Four equal weights, stacked, keep a small pool robot from tipping backward when its heavy hood is open. Together they must bring at least 350 g, as low in the nose as they can lie. They rest on two bosses 120 mm apart, each with a cored hole for a 3.5 mm tapping screw that passes through the whole stack and has 10.7 mm of depth in the boss. With the line through the bosses as datum, the room reaches 11 mm to the rear and 12 mm to the front, and 110 mm to each side of the middle; toward the sides the front wall curves in. A latch hook moves above the middle, so the stack may be 18 mm high. The weights lie in chlorinated water for years and are never serviced. Yearly need: 80,000.

Each piece has to weigh about 90 g and survive chlorinated water bare. Plain steel would need a coating that the screws could break, so I take 316 stainless sheet.

A flat plate is the cheapest form at this number: one compound die cuts outline and holes together, and tumbling takes off the burr. At 190 × 20 × 3.04 mm a plate has 11.4 cm³ and weighs 91 g, so four give 364 g. The 20 mm width leaves 1 mm to the rear wall and 2 mm to the front.

The stack is only 12.2 mm high, which keeps the weight low, and a 22 mm screw still has 9.8 mm in the boss. The holes are 4.5 mm for the 3.5 mm screws, so four loosely stacked plates line up without fuss. Corners of 5 mm radius clear the curved wall and are safe to handle.

CAD program (build123d, mm):

```python
"""Ballast plate."""

import math
from functools import cache
from build123d import *

BALLAST = (190, 20, 3.04)
BALLAST_HOLES = 60


def outline(*corners):
    """A face on XY through corners (x, y) or (x, y, radius)."""
    points, edges, ends = [Vector(*c[:2]) for c in corners], [], []
    for k, here in enumerate(points):
        radius = corners[k][2] if len(corners[k]) > 2 else 0
        back, on = (points[k - 1] - here).normalized(), (points[(k + 1) % len(points)] - here).normalized()
        half = math.radians(back.get_angle(on)) / 2
        reach = radius / math.tan(half)
        ends.append((here + back * reach, here + on * reach))
        if radius:
            middle = here + (back + on).normalized() * (radius / math.sin(half) - radius)
            edges.append(Edge.make_three_point_arc(ends[k][0], middle, ends[k][1]))
    edges += [Edge.make_line(ends[k - 1][1], ends[k][0]) for k in range(len(points)) if (ends[k - 1][1] - ends[k][0]).length > 1e-6]
    face = Face(Wire(edges))
    return face if face.normal_at().Z > 0 else -face


def ballast_corners():
    return [(sx * BALLAST[0] / 2, sy * BALLAST[1] / 2, 5) for sx, sy in ((-1, -1), (1, -1), (1, 1), (-1, 1))]


@cache
def make_ballast():
    with BuildPart() as ballast:
        extrude(outline(*ballast_corners()), BALLAST[2])
        with Locations((-BALLAST_HOLES, 0), (BALLAST_HOLES, 0)):
            Hole(2.25)
    return ballast.part


result = make_ballast()
```
